Inside a prosthetic foot's shell, a metal link moves up and down behind the ankle. It needs a soft cover, so that sock and shell don't catch on it. Datum: the link's lower pivot, z up the link, x forward from its axis.

- Link: a 14 mm round barrel with two 8 mm waists. M3 threads enter its back at z 21 and 45.
- Room: z 12 to 80, 34 wide.
- The cover goes on from behind, after the link is built in.
- Two cross posts close it ahead of the barrel, at (x 11.1, z 60) and (9.4, 35): shank 4.5, 20 between the undersides of their heads, heads 5.7.
- The M3 button screws also have 5.7 heads. No head may stand out by more than 1.
- It must not rattle; water, -15 to 50 °C.
- 1,500 a year.

Both ends of the link are already pinned when the cover goes on, so it can't be a tube. It is a sleeve with a channel open to the front, and it slips over the barrel from behind.

The channel is 13.6 wide for a 14 barrel. That squeeze stops rattling and needs a soft material: TPU. Two mould halves part down the back, one slide forms the channel and another the holes in the back.

The outside is round behind and closes in toward the front lips. It is at most about 28 wide and runs from z 12.5 to about 74, with edges rounded by 0.8.

Holes of 4.7 take the posts, with seats of 6.2 sunk to 10 from the mid-plane for the heads on both sides. Two holes of 3.4 in the back, with the same sunk seats, let screws hold the cover to the barrel, so it can't slide along the link.

The lower post sets the front edge, which is at about x 13.5 there. With the edge at x 12.5, only 0.7 of TPU would be left ahead of its hole, and its seats, which reach 3.1 from its axis, would break out through the edge. At x 13.5 about 1.7 is left ahead of the hole and 0.9 ahead of the seats.

CAD program (build123d, mm):

```python
"""Link cover."""

import functools
import math
from build123d import *

BARREL_D = 14
SLEEVE_ROWS = [(11, 9.6, 9.8, 7.5), (24, 10.2, 11.2, 8), (38, 11.3, 13, 8.5), (52, 12.3, 13.8, 8.7), (64, 12.1, 12.4, 8.7), (77, 10.4, 9.2, 8)]
SLEEVE_FRONT_X, SLEEVE_EDGE = 18, 0.8
SQUEEZE = 0.4  # its channel is this much narrower than the barrel
SLEEVE_SIDE = [(-16, 12.5, 0), (7.2, 12.9, 2.5), (13.7, 34.5, 60), (16.2, 61, 9), (6, 69.5, 30), (-16, 75.3, 0)]  # its front edge leaves 0.9 ahead of the lower post's seats
POSTS = [(11.1, 60), (9.4, 35)]
POST_SEAT_Y = 10
POST_SEAT_D = 6.2
POST_D = 4.7
BACK_SCREW_Z, BACK_SEAT_X = (21, 45), -8.5  # two screws in its back hold it on the barrel
BACK_SCREW_HOLE = 3.4


def frame(x, z, lean=0):
    """A place in the side view, tipped forward by lean."""
    return Pos(x, 0, z) * Rot(0, lean, 0)


FAR = 100  # a cut that goes right through


def rounded(corners):
    """A sketch through (x, y, radius) corners."""
    area = sum(a[0] * b[1] - b[0] * a[1] for a, b in zip(corners, corners[1:] + corners[:1]))
    with BuildSketch() as sketch:
        Polygon(*[corner[:2] for corner in (corners if area > 0 else corners[::-1])], align=None)
        for x, y, radius in corners:
            if radius:
                fillet(sketch.vertices().sort_by_distance((x, y, 0))[0], radius)
    return sketch.sketch


def across(sketch, y0, y1):
    """A side-view sketch as a solid from y0 to y1."""
    return extrude(Pos(0, y0, 0) * (Plane.XZ * sketch), y1 - y0, dir=(0, 1, 0), mode=Mode.PRIVATE)


def upright(sketch, z0, z1):
    """A plan sketch as a solid from z0 to z1."""
    return extrude(Pos(0, 0, z0) * sketch, z1 - z0, dir=(0, 0, 1), mode=Mode.PRIVATE)


def half_section(profile):
    return rounded([(*point, 0)[:3] for point in profile])


def turned(profile):
    """A solid of revolution about z through (radius, z) points; a third number rounds that corner."""
    with BuildPart() as part:
        with BuildSketch(Plane.XZ):
            add(half_section(profile))
        revolve(axis=Axis.Z)
    return part.part


def sharp_edges(part):
    """Edges at which two faces meet at an angle."""
    found = []
    for edge in part.edges():
        faces = [face for face in part.faces() if any(edge.is_same(other) for other in face.edges())]
        if len(faces) == 2 and faces[0].normal_at(edge @ 0.5).get_angle(faces[1].normal_at(edge @ 0.5)) > 30:
            found.append(edge)
    return found


BACK_SCREWS = [frame(0, z, -90) for z in BACK_SCREW_Z]


def sleeve_section(z, back, half, lip):
    """Round behind, and closing toward the open front."""
    flank = [(-back * math.cos(math.radians(a)), half * math.sin(math.radians(a))) for a in (25, 50, 75)] + [(SLEEVE_FRONT_X * f, half - (half - lip) * f**2) for f in (0.2, 0.6, 1)]
    skin = Edge.make_spline([Vector(x, y, z) for x, y in [(x, -y) for x, y in flank[::-1]] + [(-back, 0)] + flank])
    return Wire([skin, Edge.make_line(skin @ 1, skin @ 0)])


@functools.cache
def sleeve_outside():
    with BuildPart() as outside:
        add(Solid.make_loft([sleeve_section(*row) for row in SLEEVE_ROWS]))
        add(across(rounded(SLEEVE_SIDE), -FAR, FAR), mode=Mode.INTERSECT)
        fillet(sharp_edges(outside.part), SLEEVE_EDGE)
    return outside.part


def channel(d):
    """Room for the barrel, which goes in from the front."""
    r, run = d / 2, SLEEVE_FRONT_X + 5
    with BuildSketch() as sketch:
        with BuildLine():
            back = CenterArc((0, 0), r, 90, 180)
            Polyline(back @ 1, (run, -r - 0.25), (run, r + 0.25), back @ 0)
        make_face()
    return sketch.sketch


def sleeve_room():
    return upright(channel(BARREL_D - SQUEEZE), 0, FAR)


def back_holes(reach=16):
    """Each hole with the seat of its screw's head."""
    r, seat, depth = BACK_SCREW_HOLE / 2, POST_SEAT_D / 2, -BACK_SEAT_X
    return [place * turned([(0, depth - 3), (r, depth - 3), (r, depth), (seat, depth), (seat + 0.3, depth + 5), (seat + 0.5, reach), (0, reach)]) for place in BACK_SCREWS]


def post_holes():
    """Each hole with the seats of both heads."""
    r, seat = POST_D / 2, POST_SEAT_D / 2
    half = [(r, POST_SEAT_Y), (seat, POST_SEAT_Y), (seat + 0.3, POST_SEAT_Y + 5), (0, POST_SEAT_Y + 5)]
    return [frame(x, z) * Rot(90, 0, 0) * turned(half + [(radius, -y) for radius, y in half[::-1]]) for x, z in POSTS]


@functools.cache
def make_link_cover():
    with BuildPart() as cover:
        add(sleeve_outside())
        add(sleeve_room(), mode=Mode.SUBTRACT)
        add(post_holes() + back_holes(), mode=Mode.SUBTRACT)
    return cover.part


result = make_link_cover()
```
